- A guard that keeps slack paraglider lines away from a model's propeller.
- Datum: ground level on the centre line.
- The blades sweep a radius of 101.5 mm about an axis 118.5 mm up, and turn behind the guard.
- It is carried by two upright plates, 2 mm thick, with inner faces 25 mm either side of the centre line. Each has a 5.7 mm round hole 229.5 mm up and, straight below it, a slot 6.5 mm up, 5.7 mm high and 11.7 mm long fore and aft. The guard is threaded through these.
- The assembled unit must fit a carton 260 mm wide and 260 mm high.
- It brushes grass on landing and may be knocked in handling. No moulds; low material cost.
- 400 a year.

The holes lie on a circle of 114.5 mm radius, so one turn of round tube passes through all of them. It crosses each 2 mm plate at 13 degrees. A 5 mm tube then needs 5.6 mm of hole and fits the 5.7 mm given. It clears the blade tips by 10 mm and is 234 mm across.

PVC tube with a 1 mm wall is cheap, gives when knocked and weighs about 14 g for 795 mm. A straight 5 mm rod sprung to this radius is strained by 2.5 / 114.5 = 2.2 %, which would break carbon. The tube is bent to its turn beforehand, so it does not push on the plates.

The ends lap by 38 degrees, or 76 mm, at the bottom. They lie side by side at 5.2 mm pitch, so both pass through both slots and stand about 10 mm outside the plates. The joint needs no fitting, and there is enough overlap to tape.

The model, in build123d:

```python
"""Hoop."""

from build123d import *

HOOP_D = 5
HOOP_R = 114.5
HOOP_PITCH = 5.2
HOOP_LAP = 38
HOOP_WALL = 1


def hoop_path():
    """Starts at the end that stands out on the right, and winds about z; x points down and z forward.

    The origin is the middle of the turn, on the centre line and 118 above the ground.
    """
    turns = 1 + HOOP_LAP / 360
    return Rot(Z=-HOOP_LAP / 2) * Pos(Z=-HOOP_PITCH * turns / 2) * Edge.make_helix(HOOP_PITCH, HOOP_PITCH * turns, HOOP_R)


path = hoop_path()
with BuildPart() as hoop:
    with BuildSketch(Plane(path @ 0, z_dir=path % 0)):
        Circle(HOOP_D / 2)
        Circle(HOOP_D / 2 - HOOP_WALL, mode=Mode.SUBTRACT)
    sweep(path=path, is_frenet=True)

result = hoop.part
```
